When a guide carriage is pushed by hand to the end of its rail, a soft stop has to catch it before metal meets metal. The stop sits on a round aluminium boss, 11 mm across at its face, with a 7 mm bore that is 8 mm deep. Behind the bore a blind cored hole runs on for another 7.8 mm, and narrows from 5.8 to 5.3 mm across. The boss's face is the datum. The carriage's flat end face must be met 5 mm in front of it. Grease from the ball guide may reach the stop, and nothing may work loose. Powered impacts are excluded, since a driven axis limits the travel. Production takes 10,000 pieces a year.

Nitrile rubber resists the guide's grease and is soft enough for a hand-pushed carriage. A simple mould that parts under the head forms the piece complete.

The head is 5 mm high, as the stop position demands, and 10 mm across, so it bears on the boss all round. Its front edge is rounded by 1 mm.

No screw or glue is needed. The stem is 7.6 mm across in a 7 mm bore, and this 0.6 mm of squeeze holds it. It is 7 mm long when free, but rubber keeps its volume: its 313 mm³, squeezed to 7 mm across, take up 8.1 mm of length, and the bore is 8 mm deep. The last 5 mm³ or so bulge into the cored hole behind, which has room for 190 mm³, so the head still seats. A 0.6 mm chamfer starts the stem into the hole.

The part in build123d (millimetres):

```python
"""Buffer. Its origin lies under its head, which points to +Z."""

from build123d import *

LEAD_IN = 0.3
RISING = (Align.CENTER, Align.CENTER, Align.MIN)
CAST_R = 1
BUFFER_D = 10
BUFFER_T = 5
BUFFER_STEM_D = 7
BUFFER_STEM_L = 7
BUFFER_TIGHT = 0.6

with BuildPart() as buffer:
    Cylinder(BUFFER_D / 2, BUFFER_T, align=RISING)
    fillet(buffer.edges().sort_by(Axis.Z)[-1], CAST_R)
    with Locations((0, 0, -BUFFER_STEM_L)):
        Cylinder((BUFFER_STEM_D + BUFFER_TIGHT) / 2, BUFFER_STEM_L, align=RISING)
    chamfer(buffer.edges().sort_by(Axis.Z)[0], 2 * LEAD_IN)

result = buffer.part
```
